A robot arm stands on four upright steel legs, welded to a floor plate. This part braces one pair of legs near the floor. Datum: the centre of the floor plate's upper face.

- Legs: 90 x 90 x 8 mm square tube, 518 mm tall, centred at x = ±126 mm, y = -126 mm. The free gap between the pair is 162 mm.
- Load: when the arm's waist drive pulls at its peak, each pair of legs is pushed along x with 3.3 kN at the top.
- A cable opening in the floor plate begins at y = -138 mm, runs outward from there and must stay free.
- Legs and floor plate are mild steel, and the stand is painted after welding.
- Indoor use, dusty, some splashing.
- 400 a year.

The legs must not sway along x, and the cheapest way to stop that is to shorten their free length. A flat plate between them does it. I make it of S235, which welds to the tubes without special care, and cut it by laser.

It is 162 mm wide, the gap between the legs, so it butts against both. At 225 mm high it reduces the free leg from 518 to 293 mm. Bending deflection goes with the cube of length, so about (293 / 518)³ = 0.18 of it remains.

At 10 mm thick, the full 3.3 kN gives only 3,300 / (162 × 10) = 2 MPa of shear. The thickness is close to the tube's 8 mm wall, which suits the welds. Centred on the legs, the plate reaches y = -131 mm and leaves 7 mm to the cable opening.

The outline is a plain rectangle with no holes.

The part in build123d (millimetres):

```python
"""Web, drawn lying flat: x as in the stand, y is the height above the floor plate, z the thickness, from the stand's y = -121 out to -131."""

from build123d import *

UP, DOWN = (Align.CENTER, Align.CENTER, Align.MIN), (Align.CENTER, Align.CENTER, Align.MAX)


def corners(w, h):
    return [(-w / 2, -h / 2), (w / 2, -h / 2), (w / 2, h / 2), (-w / 2, h / 2)]


def cut_holes(patterns):
    for h in patterns:
        with Locations(h.on), Locations(*h.at):
            lift = 0.2 * h.through
            with Locations((0, 0, 0.2)):
                Cylinder(h.d / 2, h.depth + 0.2 + lift, align=DOWN, mode=Mode.SUBTRACT)
            if h.drilled > h.depth:
                Cylinder(h.core / 2, h.drilled, align=DOWN, mode=Mode.SUBTRACT)
            if h.sunk:
                with Locations((0, 0, -h.sunk)):
                    Cylinder(h.head / 2, h.sunk + 0.2, align=UP, mode=Mode.SUBTRACT)


def outline(points):
    """A polygon of (x, y) or (x, y, corner radius), facing +z."""
    if sum(a[0] * b[1] - b[0] * a[1] for a, b in zip(points, [*points[1:], points[0]])) < 0:
        points = points[::-1]
    with BuildSketch(mode=Mode.PRIVATE) as sketch:
        Polygon(*[p[:2] for p in points], align=None)
        for p in points:
            if len(p) > 2:
                fillet(sketch.vertices().sort_by_distance((*p[:2], 0))[0], p[2])
    return sketch.sketch


def raised(sketch, on, height, taper=0, mode=Mode.ADD):
    """Extrudes a sketch from a plane; a taper narrows it as it goes."""
    face = on * sketch.face()
    return extrude(face if height > 0 else -face, abs(height), taper=taper, mode=mode)


LEG_W = 90
LEG_PITCH = 252
GUSSET_H = 225
GUSSET_T = 10


def web_flat():
    return outline([(x, y + GUSSET_H / 2) for x, y in corners(LEG_PITCH - LEG_W, GUSSET_H)])


sketch = web_flat()
t = GUSSET_T
holes = ()

with BuildPart() as piece:
    raised(sketch, Plane.XY, t)
    cut_holes(holes)

result = piece.part
```
